- Covers brake and encoder at the back of a robot's wrist motor, and carries the electronics behind them.
- Datum: motor's rear flange, 63.9 mm across; heights rise from it. Three M3 × 35 screws on a 54 mm circle, at 30°, 160° and 265°, enter it 5 mm.
- Inside: brake 46 mm across, 15 mm high; encoder rings up to 34 mm across, to 24 mm.
- Read head: a 70° arc of 40 mm outside diameter, hung from 26 mm height at 325° by two M2 screws on a 34 mm circle, at 305° and 345°. It must run true to a 15 × 21 × 4 bearing at 26.5 to 30.5 mm.
- Circuit board: underside at 34 mm, three M3 standoffs on a 54 mm circle at 60°, 180° and 300°. Its heat leaves through a pad 8 × 25 × 4.5 mm.
- Leads leave sideways at 120°, 210° and 325°, then rise on a 71 mm circle.
- A harness clip needs an M2.5 thread in the side near 13°, at 27.5 mm.
- 2,400 a year.

Bearing and read head have to share one axis, so both seats are turned in one piece: 21.02 mm for the bearing, and a pilot of 40.03 mm, 1 mm deep, against which the head's arc lies.

The cup is 67 mm across with a 3 mm wall, which leaves the rising leads their space. A thinner skirt reaches 2 mm over the motor flange with 0.05 mm of play all round. So the cup first finds its place on the bearing, and is then screwed down.

Aluminium carries the board's heat away. Three bosses, 4 mm high, set the board's height and squeeze the 4.5 mm pad to 4 mm; through it the heat meets 0.004 / (5 × 0.008 × 0.025) = 4 K/W.

The roof is 4 mm thick over the head and 5 mm outside it, where the clip's thread enters from the side. Three milled slots, 10 mm wide and open at the bottom, let the cup drop over leads that are already in place. The uneven screws allow one position only.

CAD program (CadQuery, mm):

```python
"""Wrist encoder housing. The face of the motor's rear flange, from which the brief's heights rise, lies at z = 1.5."""

from math import atan2, cos, degrees, hypot, radians, sin, tan
import cadquery as cq

FIT = 0.015  # radial play of a pilot in a turned bore, off the shaft
LEAD = 0.5  # lead-in chamfer
PITCH = {2: 0.4, 2.5: 0.45, 3: 0.5, 4: 0.7, 5: 0.8, 6: 1, 12: 1}
CLEARANCE = {2: 2.4, 2.5: 2.9, 3: 3.4, 4: 4.5, 5: 5.5, 6: 6.6, 8: 9}
DRILL_POINT = 140
BUS_CABLE = 3

posts = 27  # radius of the board's standoffs
head = (11, 20)  # inner and outer radius of the encoder's read head
head_screws = 17
POST_ANGLES = (60, 180, 300)
CUP_ANGLES = (30, 160, 265)
MOTOR_LEAD_ANGLE, BRAKE_LEAD_ANGLE, HEAD_ANGLE = 120, 210, 325
HEAD_SCREW_ANGLES = (HEAD_ANGLE - 20, HEAD_ANGLE + 20)
CUP_WALL, CUP_SKIRT, CUP_ROOF, HEAD_PILOT = 3, (1.5, 2), 4, 1  # the encoder housing; its skirt, so thick and so long, reaches over the rear flange with play, and the bearing centres it
BOSS_R = 3.5
BOSS = 4
LEAD_SLOT = 10
CLIP, CLIP_REACH, CLIP_SCREW, CLIP_THREAD = (0.8, 5), 8.5, (2.5, 6), 5.2  # the strap of the harness's clip, and how far beside its screw the leads lie
CLIP_LIFT = CLIP[0] + BUS_CABLE / 2
ENCODER_ROOM = 11

casing = 33.5  # radius
brake = 15  # length
cup_screws = (27, 3, 35)  # radius, size, length: encoder housing to rear flange
tail = (7.5, 10.5)  # radii of the tube's bearing

brake_z = 1.5
ceiling_z = brake_z + brake + ENCODER_ROOM
roof_z = ceiling_z + CUP_ROOF
clip_z = roof_z - CLIP[1] / 2
board_z = roof_z + BOSS
cup_r = casing - CUP_WALL  # inside the encoder housing


def polar(r, angle):
    return r * cos(radians(angle)), r * sin(radians(angle))


def around(r, angles):
    """Places on a circle."""
    return [polar(r, a) for a in angles]


def chamfered(corners):
    """A closed outline (r, z); a third number is the chamfer of that corner."""
    points = []
    for k, (r, z, *size) in enumerate(corners):
        if not size:
            points.append((r, z))
            continue
        for other in (corners[k - 1], corners[(k + 1) % len(corners)]):
            share = size[0] / hypot(other[0] - r, other[1] - z)
            points.append((r + (other[0] - r) * share, z + (other[1] - z) * share))
    return points


def turned(corners):
    return cq.Workplane("XZ").polyline(chamfered(corners)).close().revolve(360, (0, 0), (0, 1))


def drill_tip(d, angle=DRILL_POINT):
    return d / 2 / tan(radians(angle / 2))


def drilled_depth(d, depth):
    return depth + 1.6 * PITCH[d]


def tapped_hole(d, depth):
    """A blind thread below z = 0, with the drilled end beyond it."""
    core, end = (d - PITCH[d]) / 2, drilled_depth(d, depth)
    return turned([(0, 0.5), (d / 2, 0.5), (d / 2, -depth), (core, -depth), (core, -end), (0, -end - drill_tip(2 * core))])


def encoder_housing_outline():
    skirt, low = casing - CUP_SKIRT[0], brake_z - CUP_SKIRT[1]
    seat, pilot, under = tail[1] + 0.01, head[1] + FIT, ceiling_z - HEAD_PILOT
    return [(skirt, low, 0.3), (casing, low, 0.3), (casing, roof_z, LEAD), (seat, roof_z, 0.3), (seat, ceiling_z, LEAD),
            (pilot, ceiling_z), (pilot, under, 0.3), (cup_r, under), (cup_r, brake_z), (skirt, brake_z)]


LEAD_ANGLES = (MOTOR_LEAD_ANGLE, BRAKE_LEAD_ANGLE, HEAD_ANGLE)

bosses = (
    cq.Workplane("XY", origin=(0, 0, roof_z))
    .pushPoints(around(posts, POST_ANGLES))
    .circle(BOSS_R)
    .extrude(BOSS)
)
part = turned(encoder_housing_outline()).union(bosses)

lead_slot = (
    cq.Workplane("XY", origin=(casing, 0, ceiling_z - HEAD_PILOT))
    .rect(4 * CUP_WALL, LEAD_SLOT)
    .extrude(-(2 * brake + ENCODER_ROOM))
)
for angle in LEAD_ANGLES:
    part = part.cut(lead_slot.rotate((0, 0, 0), (0, 0, 1), angle))

part = (
    part.copyWorkplane(cq.Workplane("XY", origin=(0, 0, board_z)))
    .pushPoints(around(posts, POST_ANGLES))
    .hole(3)
    .pushPoints(around(cup_screws[0], CUP_ANGLES))
    .hole(CLEARANCE[cup_screws[1]])
    .pushPoints(around(head_screws, HEAD_SCREW_ANGLES))
    .hole(CLEARANCE[2])
)

# On the outside of the encoder housing, where a driver reaches it through the open port.
clip_hole = (
    tapped_hole(CLIP_SCREW[0], CLIP_THREAD)
    .rotate((0, 0, 0), (0, 1, 0), 90)
    .translate((casing, 0, clip_z))
    .rotate((0, 0, 0), (0, 0, 1), degrees(atan2(CLIP_REACH, casing + CLIP_LIFT)))
)

result = part.cut(clip_hole)
```
